An infusion valve's male Luer outlet needs a lock that fingers turn without turning the valve or the line. X runs along the outlet from the valve's axis.

- The stem is 5.2 mm to X = 7, steps at 45° to 4.6 mm, and has a square-backed ridge, 5.05 mm, at X = 13.8. Ahead of the ridge it ramps down to 4.8 mm.
- The cone's tip is at X = 29.9. Drawn back, the lock must bare over 5.3 mm of cone; locked, the cone stands at least 2.1 mm proud.
- In the pack, a cover's flange at X = 23.8 keeps it back.
- Mating lugs measure 7.73 to 7.83 mm. The ISO 80369-7 thread has root 8, crest 7, two right-hand starts and 5 mm lead.
- It stays on the stem under 75 N of pull.
- A handle sweeps 6.25 mm from the axis.
- Yearly need: 20 million.

75 N on a small shoulder asks for a stiff plastic, so the collar is moulded in polycarbonate.

A 4.8 mm lip in the closed neck is pushed over the ridge once. As drawn it stretches by up to 0.25/4.8 = 5.2%, and then catches 0.125 mm a side: 39 MPa at 75 N.

The collar is 16.7 mm long and slides 4.5 mm. Back against the stem's step, it bares 6.7 mm of cone; with its shoulder on the ridge, 2.2 mm. The lip's rear is coned at 45° to meet the step.

The front bore is 8 mm by 7.4 mm deep, and in it the core forms the thread. Our unscrewing cores reach a pitch of 0.3 × 8 = 2.4 mm, so the lead is 4.8 mm, short of the standard. Two opposite lugs still run in it.

Ten ribs give grip and run on as fins over the 7 mm neck. At 11.1 mm across they pass 0.7 mm under the handle.

CAD program (build123d, mm):

```python
"""Collar, along Z from its rear face, which is at the brief's X = 7 in the pack and slides from X = 6.5 to 11."""

from math import radians, tan
from build123d import *

DRAFT = 0.6
SLOPE = tan(radians(DRAFT))
CONE_PROUD = 2.2
THREAD_D = 8
STEM_D, STEM_END = 5.2, 7
TIP_X = 29.9
TRACK_D = 4.6  # inside the collar the stem steps down, and the collar's lip turns and slides there
RIDGE_D = 5.05
RIDGE_X = 13.8
COLLAR_D, COLLAR_L, COLLAR_X = 10.2, 16.7, 7
COLLAR_NECK_D, COLLAR_NECK_L, COLLAR_FLARE_END = 7, 7.5, 8.8
COLLAR_RIBS, COLLAR_RIB_D, COLLAR_RIB_END = 10, 11.1, 16.3
COLLAR_RIB_W = 1.15
THREAD_FLOOR = 9.3
LIP_D, COLLAR_BORE_D = TRACK_D + 0.2, RIDGE_D + 0.1  # a closed ring snap
COLLAR_BACK, COLLAR_FORWARD = -0.5, TIP_X - CONE_PROUD - COLLAR_L - COLLAR_X  # its travel
SHOULDER = RIDGE_X - COLLAR_X - COLLAR_FORWARD


def profile(points, plane=Plane.XZ, rounds=None):
    """A closed outline on a plane; rounds gives a radius for a corner's index."""
    with BuildSketch(plane) as outline:
        Polygon(*points, align=None)
        for corner, radius in (rounds or {}).items():
            fillet(outline.vertices().sort_by_distance((*points[corner], 0))[0], radius)
    return outline.sketch


def collar_bore():
    """Half section: a lead-in that stops on the stem's step, lip, shoulder, the ridge's bore, and the lock thread."""
    mouth, lip, bore = STEM_D / 2 + 0.1, LIP_D / 2, COLLAR_BORE_D / 2

    def on_step(radius):
        return radius, STEM_END - COLLAR_X - COLLAR_BACK + STEM_D / 2 - radius

    return profile([(0, 0), (mouth, 0), on_step(mouth), on_step(lip), (lip, SHOULDER), (bore, SHOULDER),
                    (bore + SLOPE * (THREAD_FLOOR - SHOULDER), THREAD_FLOOR), (THREAD_D / 2, THREAD_FLOOR),
                    (THREAD_D / 2, COLLAR_L), (0, COLLAR_L)], rounds={6: 0.5, 7: 0.5})


neck, sleeve, crest = COLLAR_NECK_D / 2, COLLAR_D / 2, COLLAR_RIB_D / 2
# A grip rib on the sleeve runs on as a deep fin over the neck, drafted both ways from the thread's floor
with BuildPart() as rib:
    with BuildSketch(Plane.XY.offset(THREAD_FLOOR)):
        Rectangle(COLLAR_RIB_D, COLLAR_RIB_W, align=(Align.MIN, Align.CENTER))
    extrude(amount=THREAD_FLOOR, both=True, taper=DRAFT)
    revolve(profile([(0, 0), (neck + 0.3, 0), (crest - 0.1, 1.5), (crest, THREAD_FLOOR),
                     (crest - 0.1, COLLAR_RIB_END), (0, COLLAR_RIB_END)], rounds={1: 0.5, 2: 2.5, 4: 0.2}),
            mode=Mode.INTERSECT)
with BuildPart() as collar:
    # Closed neck, flare and threaded sleeve
    revolve(profile([(0, 0), (neck, 0), (neck + 0.15, COLLAR_NECK_L), (sleeve - 0.05, COLLAR_FLARE_END),
                     (sleeve, THREAD_FLOOR), (sleeve - SLOPE * (COLLAR_L - THREAD_FLOOR), COLLAR_L), (0, COLLAR_L)],
                    rounds={2: 0.6, 3: 0.6, 5: 0.2}))
    with PolarLocations(0, COLLAR_RIBS):
        add(rib.part)
    revolve(collar_bore(), mode=Mode.SUBTRACT)

result = collar.part
```
